- Job: lead three 3 mm wires along the axis of a robot joint, turn with the joint's output, and carry the output encoder's ring at the far end.
- Datum: the joint's output face, z = 0, motor toward +z.
- Output flange: bore 20 mm from z = −12 to −4.2, with a pocket 24.4 mm wide and 2 deep in front of it. The tube is fixed here and enters the joint from this side.
- Grease seal 20 × 26 × 4 at z = 53 to 57, sitting in the motor shaft, which turns at up to 3600 rpm.
- Ball bearing 20 × 27 × 4 at z = 123.5 to 127.5.
- Encoder ring and its lock ring: thread M18 × 0.5, lock ring ending at z = 140. The encoder ring needs ±0.7 mm of setting.
- A rubber insert for a 15 mm bore grips the wires at the output end.
- Grease outside, wires inside. 1,800 needed yearly.

A seal lip runs on this tube at π × 0.020 × 60 = 3.8 m/s, so the surface decides the material. 42CrMo4 is turned, induction hardened at the seal track and ground to 19.98 mm.

The 15 mm bore leaves a 2.5 mm wall, and 1.1 mm at the thread's relief, where only the encoder ring and its lock ring hang.

The thread is M18, smaller than the body, so it passes through seal and bearing as the tube goes in. Behind it a 25° cone opens the seal's lip gently; a square step would cut it. The thread is 4.8 mm long, which gives the encoder ring its setting range and leaves room for the lock ring.

At the output end a 24 mm collar, 2 mm thick, stops the tube in the flange's pocket and sets its depth while the bond cures. The total length is 154 mm.

The part in build123d (millimetres):

```python
"""Arm cable tube."""

import math
from build123d import *

SLIDE = 0.02  # play of a bought ring in its H7 bore, or on its seat
LEAD = 0.5  # lead-in chamfer
ARM, WRIST = SIZES = 0, 1
GAP = 1  # between the two pieces of a seam
SOCKET_DEPTH = (13, 10)
ROLLER_WIDTH = (16, 12)
ROLLER_RECESS = (3, 1.5)
GEAR_LENGTH = (44, 33.5)
CORD_ROOM = 1.2
SHAFT_SEAL_WIDTH = 4
SEAL_LIP = 0.8
STACK = (36, 10)
MAGNET_OVERHANG = 1
BEARING_WIDTH = 7
BEARING_LIP, BEARING_PLAY, BEARING_PROUD, WAVE_SPRING, ROTOR_COLLAR = 1.3, 0.1, 2, 0.8, (3, 2)
TUBE = (20, 12)
TUBE_BORE = (15, 8)
TUBE_COLLAR = 2
TUBE_THREAD = (18, 11)
TUBE_PITCH = 0.5
TUBE_THREAD_LENGTH, TUBE_CONE = 4.8, 25  # the cone leads the seal's lip onto the tube
BRAKE_LENGTH = (17, 13)
RING_RELIEF = 1.2
READ_GAP = 0.5
OUTPUT_RING_WIDTH = 2
LOCK_RING_WIDTH = 2.5
CARRIER = 4


def both(level):
    return tuple(level(j) for j in SIZES)


Z_SPIGOT = both(lambda j: -GAP - SOCKET_DEPTH[j])
Z_CUP = both(lambda j: ROLLER_WIDTH[j] - ROLLER_RECESS[j])
Z_CAN = both(lambda j: Z_CUP[j] + GEAR_LENGTH[j])
Z_SEAL = both(lambda j: Z_CAN[j] + CORD_ROOM)
Z_SPRING = both(lambda j: Z_SEAL[j] + SHAFT_SEAL_WIDTH + SEAL_LIP)
Z_FRONT_BEARING = both(lambda j: Z_SPRING[j] + WAVE_SPRING)
Z_ROTOR = both(lambda j: Z_FRONT_BEARING[j] + BEARING_WIDTH + ROTOR_COLLAR[j])
Z_STACK = both(lambda j: Z_ROTOR[j] + MAGNET_OVERHANG)
Z_ROTOR_END = both(lambda j: Z_STACK[j] + STACK[j] + MAGNET_OVERHANG)
Z_REAR_BEARING = both(lambda j: Z_ROTOR_END[j] + 0.8 + BEARING_LIP + BEARING_PLAY)
Z_HUB = both(lambda j: Z_REAR_BEARING[j] + BEARING_WIDTH)
Z_BRAKE = both(lambda j: Z_HUB[j] - BEARING_PROUD)
Z_CARRIER = both(lambda j: Z_BRAKE[j] + BRAKE_LENGTH[j])
Z_READER = both(lambda j: Z_CARRIER[j] + CARRIER)
Z_TRACK = both(lambda j: Z_READER[j] - READ_GAP)
Z_LOCK = both(lambda j: Z_TRACK[j] - OUTPUT_RING_WIDTH)
Z_TUBE_END = both(lambda j: Z_LOCK[j] + LOCK_RING_WIDTH)
Z_TUBE_STEP = both(lambda j: Z_TUBE_END[j] - TUBE_THREAD_LENGTH - RING_RELIEF)


def tan(angle):
    return math.tan(math.radians(angle))


def half_section(*corners):
    """The half section of a round piece through (diameter, z) corners; a third number chamfers that corner."""
    flat = [Vector(c[0] / 2, c[1]) for c in corners]
    points = []
    for k, corner in enumerate(corners):
        sides = (flat[k - 1], flat[(k + 1) % len(flat)]) if len(corner) > 2 else ()
        points += [flat[k] + (side - flat[k]).normalized() * corner[2] for side in sides] or [flat[k]]
    with BuildSketch(Plane.XZ) as section:
        Polygon(*[(p.X, p.Y) for p in points], align=None)
    return section.sketch


def relief(thread, pitch):
    return thread - 1.6 * pitch


def ring_thread(thread, pitch, step, end):
    """Corners of the relief and the fine thread that take an encoder ring."""
    start = step + RING_RELIEF
    return (relief(thread, pitch), step), (relief(thread, pitch), start), (thread, start), (thread, end, 0.8 * pitch)


def tube_cone(j, diameter):
    """The corner at which the cable tube's lead-in reaches that diameter."""
    return diameter, Z_TUBE_STEP[j] - (diameter - relief(TUBE_THREAD[j], TUBE_PITCH)) / 2 / tan(TUBE_CONE)


j = ARM
stock = 0

outside, collar, seat = TUBE[j] - SLIDE + 2 * stock, TUBE[j] + 2 * TUBE_COLLAR, Z_SPIGOT[j] + TUBE_COLLAR
with BuildPart() as tube:
    revolve(half_section((TUBE_BORE[j], Z_SPIGOT[j], LEAD), (collar, Z_SPIGOT[j]), (collar, seat), (outside, seat), tube_cone(j, outside),
                         *ring_thread(TUBE_THREAD[j], TUBE_PITCH, Z_TUBE_STEP[j], Z_TUBE_END[j]), (TUBE_BORE[j], Z_TUBE_END[j], LEAD)))

result = tube.part
```
